In a small power-off brake, a spinning disc is squeezed against this fixed plate. It also ties the brake together before it goes on the motor.

The friction face is the datum, on the shaft's axis. The disc, 27.5 mm across, rubs outside 21.5 mm, pressed with 73 N; the brake holds 0.45 N m. Its hub, 16.1 mm over the corners, reaches 1.6 mm past the face. Three spacer tubes, 4.5 mm outside and 7.62 long, stand on a 33 mm circle at 30, 150 and 270 degrees and must hold the magnet 6.62 mm from the face. An M2.5 screw through each takes its thread here, tip 5.8 mm deep.

Behind, the motor's cap has a 19.9 mm pilot, 1.2 mm high, with at most 4 mm free between cap and disc. Two M2.5 screws pass to the cap at 210 and 330 on that circle. At 30, 150 and 270 the cap has 2.9 mm clearance holes, which take the tips of the tubes' screws where they stand out behind the plate. 10,000 a year, dry rooms.

The tubes are 7.62 mm long and must stand out 6.62, so each gets a seat 1.0 mm deep. At 4.55 mm the seats also hold the tubes upright. Below them the screws need thread: 2.5 mm gives five and a half turns of M2.5. Together that makes the plate 3.5 mm thick, inside the 4 mm allowed.

A flat round plate is quickest blanked from sheet. S235 is enough for 73 N. The blank is ground flat for the disc, then bore, seats and threads are cut in one holding, so that they agree. Zinc keeps off rust, but the friction track stays bare.

The 20 mm bore fits the cap's pilot and clears the hub. The outside is 39 mm, which leaves metal round the seats. The screws to the cap pass through open notches 5.5 mm wide that stop at the disc's rim. There are three notches though only two are needed, so the plate fits in any of three positions.

The model, in CadQuery:

```python
"""Brake plate. The friction face is z = 0. Its bore sits on the rear cap's pilot, and the sleeves stand in its three seats."""

import math
import cadquery as cq

LEAD_IN = 0.3
M25 = 2.5
PLATE_D, PLATE_T = 39.0, 3.5
SLEEVES = 3
SLEEVE_CIRCLE = 33.0
SLEEVE_START = 30
SLEEVE_SEAT_D, SLEEVE_SEAT_H = 4.55, 1.0
PLATE_NOTCH_W = 5.5
PLATE_BORE = 20.0


def seat_section(d, mouth, floor):
    """A bore with a lead-in at its mouth."""
    inward = math.copysign(LEAD_IN, floor - mouth)
    return cq.Workplane("XZ").polyline(
        [(0, mouth), (d / 2 + LEAD_IN, mouth), (d / 2, mouth + inward), (d / 2, floor), (0, floor)]
    ).close()


def rim_notches(width, start):
    """Round-ended notches from the sleeve circle out through the brake's rim."""
    return (
        cq.Workplane("XY")
        .polarArray(SLEEVE_CIRCLE / 2 + width / 2, start, 360, SLEEVES)
        .slot2D(2 * width, width)
        .extrude(PLATE_T)
    )


seat = seat_section(SLEEVE_SEAT_D, 0, SLEEVE_SEAT_H).revolve(360, (0, 0), (0, 1))
sleeve_places = cq.Workplane("XY").polarArray(SLEEVE_CIRCLE / 2, SLEEVE_START, 360, SLEEVES)

plate = (
    cq.Workplane("XY")
    .circle(PLATE_D / 2)
    .circle(PLATE_BORE / 2)
    .extrude(PLATE_T)
    .cut(rim_notches(PLATE_NOTCH_W, SLEEVE_START + 180 / SLEEVES))
    .edges("|Z")
    .filter(lambda e: math.hypot(e.Center().x, e.Center().y) > PLATE_D / 2 - 0.01)
    .fillet(0.8)
    .cut(sleeve_places.circle(M25 / 2).extrude(PLATE_T))
    .cut(sleeve_places.eachpoint(lambda loc: seat.val().moved(loc)))
)

result = plate
```
